Each levelling jack of a 9 t drilling rig pushes on the ground through a ball foot, with up to 181 kN over a 500 mm stroke. This part is the piston rod. Measure upward from the ball's centre. The ball's neck, 44 mm across, ends at 60 mm; it is of weldable steel and must be joined to the rod. The piston's socket is 60.1 mm wide and 20 mm deep, with its floor at 673 mm; an M20 screw comes through that floor and reaches 30 mm further toward the ball. Between them the rod slides through a 60.1 mm gland with a polyurethane seal and wiper. When fully out, 563 mm stand between gland and ball, in mud and falling stones. 240 rods a year.

Stones and mud decide the surface: the rod is hard-chromed, or the seal would soon leak. Underneath, S355 bar is enough, and it welds to the ball's neck. The load gives 181,000/2,513 mm² = 72 MPa where the 60 mm section is drilled.

Buckling is no threat either. Taken as a post held at the gland and free at the ball, π² × 206,000 × 636,000/(4 × 563²) is about 1,020 kN by Euler. But that is 361 MPa, more than the 335 MPa at which S355 bar of this size yields, so Johnson's formula for shorter posts applies: 2,827 × 335 × (1 − 335/(4 × 361)) is about 727 kN, still four times the push.

So the part is bar sawn to 613 mm. Both ends have a 2 mm chamfer; the one at the piston leads the rod through seal and wiper without cutting them. That end is drilled 42 mm deep for the M20 thread, 12 mm more than the screw uses, so the screw clamps the piston and never bottoms.

The part in FreeCAD (millimetres):

```python
"""Jack rod."""

import FreeCAD as App
import Part
from FreeCAD import Vector

ROD_LEAD = 2
ROD_OF = {80: 50, 100: 60}
ROD_EYE = (45, 60, 70)
BARREL_START = 115
CAP_SPIGOT = 8
PISTON_LENGTH, PISTON_PILOT = 50, 20
PISTON_HOME = BARREL_START + CAP_SPIGOT

JACK_RAM = (100, 826)  # bore, closed


def turned(profile):
    """Revolves a profile of (diameter, z) about z."""
    points = [Vector(d / 2, 0, z) for d, z in profile]
    face = Part.Face(Part.makePolygon(points + points[:1]))
    return face.revolve(Vector(0, 0, 0), Vector(0, 0, 1), 360)


def piston_rod(size, eye=ROD_EYE):
    """Measured from the centre of the ball, with z pointing down, so that the rod lies from -60 to -673. Its chamfer leads it through the seals."""
    bore, closed = size
    rod = ROD_OF[bore]
    start, end, tip = PISTON_HOME + PISTON_LENGTH - PISTON_PILOT - closed, -eye[1], rod - 2 * ROD_LEAD
    part = turned([(0, start), (tip, start), (rod, start + ROD_LEAD), (rod, end - ROD_LEAD), (tip, end), (0, end)])
    return part.cut(Part.makeCylinder(20 / 2, 42, Vector(0, 0, start)))


result = piston_rod(JACK_RAM)
Part.show(result)
```
